- Joins a forward-reaching arm to the carriage of a robot's cross rail.
- Datum: middle of the carriage's face; x right as seen from the front, y backward, z up, in mm.
- Carriage: 55 wide, 60 high, M4 threads at x ±10, z ±22.5.
- Arm: its end face spans x -58 to -22, z -10 to 110, with M4 threads at x -52 and -32, z -6 and 106.
- Load: 120 N upward, 225 in front of the arm's end, at x 14.
- A cable bracket screws to the rear at x 12, z 86 and 102 (M4); an arm brace to the front at x -46, z -19 (M4).
- An M6 steel target looks backward at x 23, z 72. An M5 sensor's plug must pass at x -37, z 95.
- The side edges run against stops at the ends of a 416 rail; at least 312 of travel is needed.
- A belt runs below z -32. 100 a year, indoors.

This is a flat plate with holes on two offset patterns, so it is milled from 6061-T6 and anodised.

It is 8 mm thick. The arm's moment is 120 N x 225 mm = 27 N·m, which its screws, 112 mm apart, turn into 241 N at the top. That bends the plate over 83.5 mm down to the upper carriage screws: 20 N·m on a section weakened by two countersinks, about 25 MPa.

The width of 96 mm covers arm and carriage and leaves 416 - 96 = 320 mm of travel. The lower edge, at z -29, clears the belt by 3 mm.

The carriage screws are countersunk from the front, so that the plate goes on after the arm is fitted to it. The arm's screws come through 4.5 mm holes from behind. Bracket, brace and target have threads in the plate itself, and a 12 mm hole passes the sensor's plug.

CAD program (OpenSCAD, mm):

```openscad
// Saddle. Rides on the X carriage and bears the arm.
// Drawn from the machine's origin: the middle of the carriage's face
// lies at x -138, y 284, z 260. The front of the plate looks toward -Y.

$fn = 96;
eps = 0.01;

CLEAR_4 = 4.5;  // ISO 273 clearance hole for M4

function grid(firsts, seconds) = [for (a = firsts, b = seconds) [a, b]];
function about(middle, width) = [middle - width / 2, middle + width / 2];
function square(middle, a, b) = grid(about(middle[0], a), about(middle[1], b));

// Places on the plate are [x, z].
X_RAIL_L = 416;
X_RAIL_Z = 260;
X_CAR = -138;
WIDE_CAR_HOLES = [20, 45];
SADDLE_X = [-204, -108];
SADDLE_Y = [276, 284];
SADDLE_SCREWS = square([X_CAR, X_RAIL_Z], WIDE_CAR_HOLES[0], WIDE_CAR_HOLES[1]);
KNEE_SCREW = [-184, 241];
MAST_SCREWS = grid([-126], [346, 362]);
X_SENSOR = [201, 332];
TARGET_D = 6;
ARM_Z = [250, 370];
FLANGE = 8;
ARM_SCREWS = grid([-190, -170], [ARM_Z[0] + FLANGE / 2, ARM_Z[1] - FLANGE / 2]);
Y_SENSOR = [-175, 355];
X_RANGE = [-X_RAIL_L / 2 - SADDLE_X[0], X_RAIL_L / 2 - SADDLE_X[1]];
X_TARGET = [X_SENSOR[0] - X_RANGE[1], X_SENSOR[1]];

module block(x, y, z) {
    translate([x[0], y[0], z[0]])
        cube([x[1] - x[0], y[1] - y[0], z[1] - z[0]]);
}

// Holes through the plate
module drill(places, d) {
    for (p = places)
        translate([p[0], SADDLE_Y[1] + eps, p[1]])
            rotate([90, 0, 0])
                cylinder(h = SADDLE_Y[1] - SADDLE_Y[0] + 2 * eps, d = d);
}

// Countersinks for ISO 10642 heads, open toward -Y
module sink(places, d, clear) {
    head_r = 1.12 * d;
    drill(places, clear);
    for (p = places)
        translate([p[0], SADDLE_Y[0] - eps, p[1]])
            rotate([-90, 0, 0])
                cylinder(h = head_r - clear / 2 + eps, r1 = head_r + eps, r2 = clear / 2);
}

difference() {
    block(SADDLE_X, SADDLE_Y, [231, ARM_Z[1]]);
    drill([Y_SENSOR], 12);  // for the sensor's plug
    sink(SADDLE_SCREWS, 4, CLEAR_4);
    drill(ARM_SCREWS, CLEAR_4);
    drill(concat(MAST_SCREWS, [KNEE_SCREW]), 4);
    drill([X_TARGET], TARGET_D);
}
```
